The motor of a robot's tool axis needs more inertia on its shaft: at least 0.15 kg cm². Whatever adds it also has to hold the belt pulley at its place. Measured from the motor's face, the 8 mm shaft has a shoulder 11 mm across at 4 mm, and the back of the pulley must sit at 14 mm. The belt starts at 17.3 mm. A key 2 mm wide, 0.8 mm proud, lies in the shaft from 10.9 to 21.3 mm. Two screws sit on a 46 mm circle round the shaft, with heads up to 7 mm from the face. One M3 screw in the shaft's end clamps the pulley and your part against the shoulder. Top speed is 6,000 rpm. Make 400 a year.

Inertia grows with the fourth power of the radius, so the mass goes into a disc. Steel is right here: the same disc in aluminium would have a third of the inertia. A disc 46 mm across and 5 mm thick in C45 gives ½ × π × 7.85 × 10⁻⁶ × 5 × (23⁴ − 4⁴) = 17 kg mm², or 0.17 kg cm².

It can't start at the shoulder, because of the screw heads. A 16 mm hub, 5 mm long, carries the disc from 9 to 14 mm, 2 mm clear of them. The total length of 10 mm puts the pulley where it belongs.

It is turned and parted off in one clamping, so that bore and rim run true at 6,000 rpm. A broached keyway lets it pass the key and stops it slipping. It is blackened against rust.

The model, in build123d:

```python
"""Flywheel. z = 0 is the end of the hub, on the shaft's shoulder, 4 mm from the motor's face; z runs away from the motor."""

import math
from itertools import accumulate
from typing import NamedTuple
from build123d import *

X, Y, Z = Vector(1, 0, 0), Vector(0, 1, 0), Vector(0, 0, 1)
PITCH = {3: 0.5, 4: 0.7, 5: 0.8, 6: 1.0, 8: 1.25, 10: 1.5, 12: 1.75, 14: 1.5, 20: 1.5}
DRILL_POINT = 140
LEAD_IN = 0.5


class Turned(NamedTuple):
    """A round piece as steps (diameter, length) from z = 0 up, outside and in the bore. Its edges are broken by edge."""
    outside: list
    inside: list = ()
    edge: float = 0.5

    @property
    def length(self):
        return sum(length for _, length in self.outside)


def along(up, x=0, y=0, z=0, across=None):
    """A frame at a point, with its z along up."""
    return Location(Plane((x, y, z), across or (Y if abs(up.X) > 0.5 else X), up))


def polar(radius, angle):
    return radius * math.cos(math.radians(angle)), radius * math.sin(math.radians(angle))


def oblong(x0, x1, y0, y1, radius=0):
    return [(x0, y0, radius), (x1, y0, radius), (x1, y1, radius), (x0, y1, radius)]


KEYS = {8: (2, 1.2), 14: (5, 3), 16: (5, 3), 19: (6, 3.5), 25: (6, 3.5)}  # DIN 6885 keys by shaft: width, depth in the shaft; 25, which is for another part with a thin hub, takes the next smaller key
FLYWHEEL = Turned([(16, 5), (46, 5)], [(8, 10)], 0.3)


def outline(corners, plane=Plane.XY):
    """A sketch through corners (x, y), each rounded if it has a radius as well."""
    points, runs = [Vector(c[0], c[1]) for c in corners], []
    for k, (corner, point) in enumerate(zip(corners, points)):
        back, onward = (points[k - 1] - point).normalized(), (points[(k + 1) % len(points)] - point).normalized()
        if corner[2:] and corner[2]:
            half = math.acos(back.dot(onward)) / 2
            reach, sag = corner[2] / math.tan(half), corner[2] / math.sin(half) - corner[2]
            runs.append([point + back * reach, point + (back + onward).normalized() * sag, point + onward * reach])
        else:
            runs.append([point])
    edges = []
    for run, after in zip(runs, runs[1:] + runs[:1]):
        edges += [Edge.make_three_point_arc(*run)] if run[1:] else []
        edges.append(Edge.make_line(run[-1], after[0]))
    return plane * Face(Wire(edges))


def disc(diameter, plane=Plane.XY, at=(0, 0)):
    return plane * Pos(*at) * Face(Wire.make_circle(diameter / 2))


def level(z):
    return Plane.XY.offset(z)


def rod(diameter, z0, z1, at=(0, 0)):
    return Solid.make_cylinder(diameter / 2, z1 - z0, Plane((*at, z0)))


def spun(corners):
    """A solid about z from its half section (radius, z)."""
    return Solid.revolve(outline(corners, Plane.XZ), 360, Axis.Z)


def drilled(cut):
    """Diameter and full depth of the drill for a drilled, tapped or reamed hole."""
    if cut.kind == "tap":
        return round(cut.size - PITCH[cut.size] + 0.01, 1), cut.depth + 2 * PITCH[cut.size]
    return (cut.size - 0.2, cut.depth + 1) if cut.kind == "ream" else (cut.size, cut.depth)


def cutter(cut):
    """The room that a cut leaves, about its spot."""
    top = cut.stock + 0.01
    if cut.kind in ("pocket", "face"):
        wide, high, radius = cut.size
        return Solid.extrude(outline(oblong(-wide / 2, wide / 2, -high / 2, high / 2, min(radius, min(wide, high) / 2 - 0.001)), level(-cut.depth)), Z * (cut.depth + top))
    if cut.kind == "ring":
        return spun(oblong(cut.size[0] / 2, cut.size[1] / 2, -cut.depth, top))
    radius = cut.size / 2
    if cut.kind == "bore":
        return rod(cut.size, -cut.depth, top)
    if cut.kind == "seat":
        return spun([(0, top), (radius + LEAD_IN, top), (radius + LEAD_IN, 0), (radius, -LEAD_IN), (radius, -cut.depth), (0, -cut.depth)])
    drill, deep = drilled(cut)
    mouth = [(radius, top)] if cut.kind == "drill" else [(radius, top), (radius, -cut.depth), (drill / 2, -cut.depth)]
    return spun([(0, top), *mouth, (drill / 2, -deep), (0, -deep - drill / 2 / math.tan(math.radians(DRILL_POINT / 2)))])


def machine(cuts):
    """Takes faces, seats and holes out of the part that is being built."""
    add([along(cut.up, *spot) * cutter(cut) for cut in cuts for spot in cut.spots], mode=Mode.SUBTRACT)


def stairs(steps):
    """The corners (radius, z) of a row of steps."""
    ends = [0, *accumulate(length for _, length in steps)]
    return [(diameter / 2, z) for (diameter, _), z0, z1 in zip(steps, ends, ends[1:]) for z in (z0, z1)]


def half_section(piece):
    """The corners (radius, z) of a turned piece, up the outside and down the bore, with its edges broken."""
    points, corners = [Vector(*p) for p in stairs(piece.outside) + stairs(piece.inside or [(0, piece.length)])[::-1]], []
    for k, point in enumerate(points):
        back, onward = points[k - 1] - point, points[(k + 1) % len(points)] - point
        if point.X and onward.cross(back).Z > 0 and min(back.length, onward.length) > 1.5 * piece.edge:
            corners += [point + back.normalized() * piece.edge, point + onward.normalized() * piece.edge]
        else:
            corners.append(point)
    return [(round(p.X, 3), round(p.Y, 3)) for p in corners]


def tooth_flank(module, count, backlash):
    """Points (radius, angle from the tooth's middle) up one involute flank, of 20 degrees."""
    pitch, pressure = module * count / 2, math.radians(20)
    base, root, tip = pitch * math.cos(pressure), pitch - 1.25 * module, pitch + module
    half = (math.pi * module / 2 - backlash) / 2 / pitch + math.tan(pressure) - pressure
    radii = [max(base, root) + (tip - max(base, root)) * share for share in (0, 0.4, 1)]
    flank = [(r, math.degrees(half - math.tan(math.acos(base / r)) + math.acos(base / r))) for r in radii]
    return [(root, flank[0][1])] * (root < base) + flank


def toothed(flank, count, place):
    """The outline of a gear; place gives the point for a radius and an angle."""
    edges = []
    for k in range(count):
        rise, fall = ([place(r, 360 * k / count + way * a) for r, a in flank[::-way]] for way in (-1, 1))
        edges += [Edge.make_line(*rise[:2])] * (len(flank) > 3) + [Edge.make_three_point_arc(*rise[-3:]), Edge.make_line(rise[-1], fall[0]), Edge.make_three_point_arc(*fall[:3])]
        edges += [Edge.make_line(*fall[-2:])] * (len(flank) > 3) + [Edge.make_line(fall[-1], place(flank[0][0], 360 * (k + 1) / count - flank[0][1]))]
    return Face(Wire(edges))


def gear_outline(teeth):
    return toothed(tooth_flank(teeth.module, teeth.count, teeth.backlash), teeth.count, lambda r, a: Vector(*polar(r, a), teeth.start))


def tooth_gaps(teeth):
    return Face(disc(teeth.module * (teeth.count + 4), level(teeth.start)).outer_wire(), [gear_outline(teeth).outer_wire()])


def keyway_reach(bore):
    width, depth = KEYS[bore]
    return bore / 2 + width - depth + 0.2


def keyway(bore, z=0):
    return outline(oblong(0, keyway_reach(bore), -KEYS[bore][0] / 2, KEYS[bore][0] / 2), level(z))


piece = FLYWHEEL
cuts = ()
teeth = None
keyed = True

with BuildPart() as part:
    revolve(outline(half_section(piece), Plane.XZ), Axis.Z)
    if teeth:
        extrude(tooth_gaps(teeth), teeth.width, Z, mode=Mode.SUBTRACT)
    if keyed:
        extrude(keyway(piece.inside[0][0]), piece.length, Z, mode=Mode.SUBTRACT)
    if cuts:
        machine(cuts)

result = part.part
```
